In an ultrasonic motor, a ring of vibrating metal teeth drives a rotor purely by friction. The part wanted is the wearing surface between the two.

What it meets:
- a flat aluminium rim on the rotor, from 53 to 59 mm in diameter, to which it is fixed for good;
- bronze teeth, reaching from 46 to 60 mm in diameter, 72 of them with 1 mm slots between.

What it must do:
- pass 1 N m under a spring load of 140 N, and hold that torque with the power off;
- touch all teeth evenly, as the wave that drives it is only micrometres high;
- take no more than 0.7 mm of height.

The motor is closed and dry inside, and turns at up to 150 rpm. Yearly need: 120.

The torque settles the friction first. At a mean radius of 28 mm, 1 N m under 140 N needs a coefficient of 1 / (140 x 0.028) = 0.26. Phenolic laminate can give that dry against bronze, and it wears before the teeth do.

The ring covers the rotor's whole rim, 53 to 59 mm. Allowing for the slots, about 310 mm² rests on the teeth, so the pressure is only 0.45 MPa.

It is 0.5 mm thick. A thin layer is stiff, and soaks up little of a wave that is micrometres high.

Such a ring can't be made flat enough while loose. It is cut by laser from thicker sheet, faced to size and bonded to the rotor. Only then is it lapped, to 1 µm.

The model, in build123d:

```python
"""Friction lining."""

import math
from build123d import *

def tube(bore, outside, length, edge=0.3):
    """The turned profile of a plain sleeve. A profile runs (radius, z, chamfer) up the outside and down the inside."""
    return [(bore / 2, 0, edge), (outside / 2, 0, edge), (outside / 2, length, edge), (bore / 2, length, edge)]


LINING = (53, 59)
LINING_T = 0.5


def chamfered(profile):
    """The corners of a profile, with its chamfers worked in."""
    points = []
    for before, (r, z, *edge), after in zip(profile[-1:] + profile[:-1], profile, profile[1:] + profile[:1]):
        for other in (before, after) if edge and edge[0] else ():
            share = edge[0] / math.dist((r, z), other[:2])
            points.append((r + (other[0] - r) * share, z + (other[1] - z) * share))
        points += [] if edge and edge[0] else [(r, z)]
    return points


def outline(points, plane=Plane.XY, radius=0, grow=0):
    """A sketch of one polygon, with rounded corners, grown or shrunk."""
    turning = sum(a[0] * b[1] - a[1] * b[0] for a, b in zip(points, [*points[1:], points[0]]))
    with BuildSketch(plane) as sketch:
        Polygon(*(points if turning > 0 else points[::-1]), align=None)
        if radius:
            fillet(sketch.vertices(), radius)
        if grow:
            offset(amount=grow, kind=Kind.INTERSECTION)
    return sketch.sketch


def turned(profile, mode=Mode.ADD):
    revolve(outline(chamfered(profile), Plane.XZ), Axis.Z, mode=mode)


with BuildPart() as lining:
    turned(tube(*LINING, LINING_T, 0))

result = lining.part
```
